Two air cylinders in a 64 x 36 mm gripper body need one common end closure that also brings in the air, 1,500 times a year. Taking the midpoint between the cylinder axes on the joint face as datum, the bore mouths are 22.8 mm wide, 4.4 deep and centred at x ±16, each sealed by a 20 x 1.5 O-ring; M4 screws stand at x 0 and ±27, z ±11.5, and the closure must hold in the ends of 4 mm rods at x ±4 and ±22, z 16.4, while a jaw slides over it at z 20.3. Each cylinder has a brass M5 insert on its axis, 7 mm long with a 9 mm hexagon, and a 13 mm bumper that must stop 3.2 mm inside the joint face; one bore at a time holds 8 bar, a push of 327 N, while the other bore's piston can press its bumper on the closure with up to 304 N more, in a dusty cell at 5 to 50 °C.

Injection moulding in PA6-GF30 makes the ribs, seal spigots and ports in one shot and locks the brass inserts in place. A 2 mm web with 1.8 mm ribs and rim keeps the walls even. The cap is 5.2 mm thick, rising to 8.5 mm at the 14 mm bosses that surround the inserts.

A 22.7 mm pilot ring centres the cap in each bore and backs the O-ring. The 20.4 mm spigot beyond it leaves a 1.2 mm gap, which squeezes the 1.5 mm cord by 20%. The seal is radial, so it tolerates some loss of screw clamp.

Inside each spigot, four ribs 3.2 mm high stop the bumper, and air from the port passes between them. The top edge dips to z 16.8 between the outer corners, which still covers more than half of each inner rod.

The part in FreeCAD (millimetres):

```python
"""Rear cap. The origin is the brief's datum; the brief's z (height) is y here, and z points out of the body."""

import math
import FreeCAD as App
import Part
from FreeCAD import Vector

STROKE = 10  # each jaw
BODY_W, BODY_L = 64, 57
BODY_TOP, BODY_BASE = 20, -16
TOP_CHAMFER = 2.5
BASE_CHAMFER = 0.8
BORE_X = 16
SCREW_X = 27
SCREW_Z = 11.5
EDGE = 0.3
CAP_T, CAP_WEB, RIM_W, RIB_W, RIB_ANGLE = 5.2, 2, 1.8, 1.8, 45
NOTCH_X, NOTCH_Z, HORN_X, HORN_LEAN = 19, 16.8, 23.5, 1
RING_D, HEAD_SEAT_D, HEAD_SEAT_Z = 10.6, 7.2, 1.7
HEAD_SEAT_L = 7.5  # oval across the cap, to take up the scatter of its shrinkage
CAP_HOLE_D = 4.5
BOSS_D = 14
BOSS_H = 8.5
PORT_D = 5.6  # air way under a port insert
PILOT_RING_D, PILOT_RING_H = 22.7, 1.5  # centres the cap in the bore's mouth and backs the O-ring
SPIGOT_D, SPIGOT_BORE, SPIGOT_H = 20.4, 17, 3.2  # O-ring 20 x 1.5, stretched 2% and squeezed 20%
STOP_W, STOP_R = 3, 3  # ribs that the bumpers meet
HORN_CORE_L, HORN_CORE_W, HORN_CORE_Z, HORN_CORE_DEPTH = 4.5, 1.8, 17.5, 2.8
DRAFT, RIB_DRAFT, CORNER_R, ROOT_R = 1, 2, 0.6, 0.5
INSERT_L, INSERT_AF, INSERT_HEX_L = 7, 9, 3.5
INSERT_FACE_D, INSERT_FACE_T, INSERT_WAIST_D = 8.6, 1.2, 7
PISTON_L = 30.6
HEAD_T = 4
BUMPER_H = 3
BUMPER_SEAT = 2
STOP_H = (BODY_L - STROKE - PISTON_L) / 2 - HEAD_T - (BUMPER_H - BUMPER_SEAT)
SIDES = (1, -1)
CAP_SCREWS = [(x, z) for z in (SCREW_Z, -SCREW_Z) for x in (-SCREW_X, 0, SCREW_X)]
BORES = [(side * BORE_X, 0) for side in SIDES]
UP = Vector(0, 0, 1)


def tan(degrees):
    return math.tan(math.radians(degrees))


BOSS_ROOT_R = BOSS_D / 2 + (BOSS_H - CAP_T) * tan(RIB_DRAFT)


def mirrored(half):
    """A whole outline from its right half."""
    return half + [(-x, y) for x, y in reversed(half)]


def polygon(points, z=0):
    corners = [Vector(x, y, z) for x, y in points]
    return Part.Face(Part.makePolygon(corners + corners[:1]))


def rounded(prism, radius):
    """The top face of an upright prism, with its corners rounded."""
    corners = [e for e in prism.Edges if e.BoundBox.ZLength > 0.5]
    return max(prism.makeFillet(radius, corners).Faces, key=lambda f: f.CenterOfMass.z)


def drafted(face, height, draft):
    """A level face drawn out along z, narrowing by the draft."""
    end = face.makeOffset2D(-abs(height) * tan(draft), join=2).Wires[0]
    return Part.makeLoft([face.OuterWire, end.translated(Vector(0, 0, height))], True, True)


def slot(x, y, z, length, width):
    r, c = width / 2, (length - width) / 2
    a, b = Vector(x - c, y - r, z), Vector(x + c, y - r, z)
    d, e = Vector(x + c, y + r, z), Vector(x - c, y + r, z)
    return Part.Wire([
        Part.LineSegment(a, b).toShape(),
        Part.Arc(b, Vector(x + c + r, y, z), d).toShape(),
        Part.LineSegment(d, e).toShape(),
        Part.Arc(e, Vector(x - c - r, y, z), a).toShape()])


def drafted_slot(x, y, z, length, width, height, draft):
    less = 2 * height * tan(draft)
    return Part.makeLoft([slot(x, y, z, length, width),
                          slot(x, y, z + height, length - less, width - less)], True, True)


def cap_outline():
    half = BODY_W / 2
    outline = polygon(mirrored([
        (half - BASE_CHAMFER, BODY_BASE), (half, BODY_BASE + BASE_CHAMFER), (half, BODY_TOP - TOP_CHAMFER),
        (half - TOP_CHAMFER, BODY_TOP), (HORN_X, BODY_TOP), (NOTCH_X, NOTCH_Z)]))
    return rounded(outline.extrude(Vector(0, 0, -1)), CORNER_R)


def cap_pockets():
    """The hollows between rim, screw rings, bosses and ribs; the upper ones are open at the top."""
    inner, above = BODY_W / 2 - RIM_W, BODY_TOP + 3
    plan = polygon(mirrored([
        (inner, BODY_BASE + RIM_W), (inner, SCREW_Z), (HORN_X + 0.7, SCREW_Z), (HORN_X + 0.7, above)]), CAP_T)
    low = CAP_T - 2
    # The cylinders are turned to keep their seams under the ribs or outside the rim
    walls = []
    for x, y in CAP_SCREWS:
        ring = Part.makeCylinder(RING_D / 2, 3, Vector(x, y, low))
        walls.append(ring.rotated(Vector(x, y, 0), UP, 180 if x < 0 else 0))
    for x, y in BORES:
        boss = Part.makeCylinder(BOSS_ROOT_R, 3, Vector(x, y, low))
        walls.append(boss.rotated(Vector(x, y, 0), UP, RIB_ANGLE))
        for way in SIDES:
            rib = Part.makeBox(2 * BORE_X + 2, RIB_W, 3, Vector(x - BORE_X - 1, y - RIB_W / 2, low))
            walls.append(rib.rotated(Vector(x, y, 0), UP, way * RIB_ANGLE))
    pockets = []
    for prism in plan.extrude(Vector(0, 0, -1)).cut(walls).Solids:
        mouth = rounded(prism, CORNER_R + 0.1)
        pocket = drafted(mouth, CAP_WEB - CAP_T, RIB_DRAFT)
        floor = min(pocket.Faces, key=lambda f: f.CenterOfMass.z)
        pockets.append(pocket.makeFillet(ROOT_R, floor.Edges))
    return pockets


def cap_blank():
    """The cap before its ports are cut: inner face on z = 0, ribs and bosses toward +z."""
    cap = drafted(cap_outline(), CAP_T, DRAFT / 2)
    for pocket in cap_pockets():
        cap = cap.cut(pocket)

    for side in SIDES:  # the horns lean back from the upper screw rings
        x = side * NOTCH_X
        start = Vector(x, SCREW_Z + 1, CAP_T)
        bevel = Part.Face(Part.makePolygon([
            start, Vector(x, BODY_TOP + 1, CAP_T - HORN_LEAN), Vector(x, BODY_TOP + 1, CAP_T), start]))
        bevel = bevel.extrude(Vector(side * BODY_W, 0, 0))
        ring_r = RING_D / 2 - 0.5
        ring = Part.makeCone(ring_r + HORN_LEAN * tan(RIB_DRAFT), ring_r, HORN_LEAN,
                             Vector(side * SCREW_X, SCREW_Z, CAP_T - HORN_LEAN))
        cap = cap.cut(bevel.cut(ring))

    for x, y in BORES:
        boss = Part.makeCone(BOSS_ROOT_R, BOSS_D / 2, BOSS_H - CAP_T, Vector(x, y, CAP_T))
        boss = boss.makeFillet(EDGE, [e for e in boss.Edges if e.CenterOfMass.z > BOSS_H - 0.01])
        cap = cap.fuse(boss)

    for x, y in CAP_SCREWS:
        cap = cap.cut(drafted_slot(x, y, HEAD_SEAT_Z, HEAD_SEAT_L, HEAD_SEAT_D, CAP_T, -DRAFT / 2))
        cap = cap.cut(Part.makeCylinder(CAP_HOLE_D / 2, CAP_T, Vector(x, y, 0)))
    for side in SIDES:
        cap = cap.cut(drafted_slot(side * SCREW_X, HORN_CORE_Z, 0, HORN_CORE_L, HORN_CORE_W, HORN_CORE_DEPTH, DRAFT))

    # Inside: a pilot ring and a spigot for each seal, and four stop ribs with air ways between them
    for x, y in BORES:
        cap = cap.fuse(Part.makeCylinder(PILOT_RING_D / 2, PILOT_RING_H, Vector(x, y, -PILOT_RING_H)))
        spigot = Part.makeCylinder(SPIGOT_D / 2, SPIGOT_H, Vector(x, y, -SPIGOT_H))
        spigot = spigot.makeChamfer(EDGE, [e for e in spigot.Edges if e.CenterOfMass.z < -SPIGOT_H + 0.01])
        cap = cap.fuse(spigot)
        cap = cap.cut(Part.makeCone(SPIGOT_BORE / 2, SPIGOT_BORE / 2 - SPIGOT_H * tan(RIB_DRAFT), SPIGOT_H,
                                    Vector(x, y, -SPIGOT_H)))
        end = SPIGOT_BORE / 2 + 0.5
        stop = drafted(polygon([(STOP_R, -STOP_W / 2), (end, -STOP_W / 2), (end, STOP_W / 2), (STOP_R, STOP_W / 2)]),
                       -STOP_H, RIB_DRAFT)
        for i in range(4):
            cap = cap.fuse(stop.rotated(Vector(0, 0, 0), UP, RIB_ANGLE + 90 * i).translated(Vector(x, y, 0)))
    return cap.removeSplitter()


def insert_blank():
    """The outside of a port insert, from its sealing face on z = 0 downward."""
    corner_r = INSERT_AF / 2 / math.cos(math.radians(30))
    corners = [(corner_r * math.cos(math.radians(60 * i)), corner_r * math.sin(math.radians(60 * i))) for i in range(6)]
    blank = polygon(corners, -INSERT_L).extrude(Vector(0, 0, INSERT_HEX_L))
    blank = blank.fuse(Part.makeCylinder(INSERT_WAIST_D / 2, INSERT_L, Vector(0, 0, -INSERT_L)))
    blank = blank.fuse(Part.makeCylinder(INSERT_FACE_D / 2, INSERT_FACE_T, Vector(0, 0, -INSERT_FACE_T)))
    return blank.removeSplitter()


cap, port_insert = cap_blank(), insert_blank()
for x, y in BORES:
    cap = cap.cut(port_insert.translated(Vector(x, y, BOSS_H)))
    cap = cap.cut(Part.makeCylinder(PORT_D / 2, BOSS_H, Vector(x, y, 0)))

result = cap.removeSplitter()
Part.show(result)
```
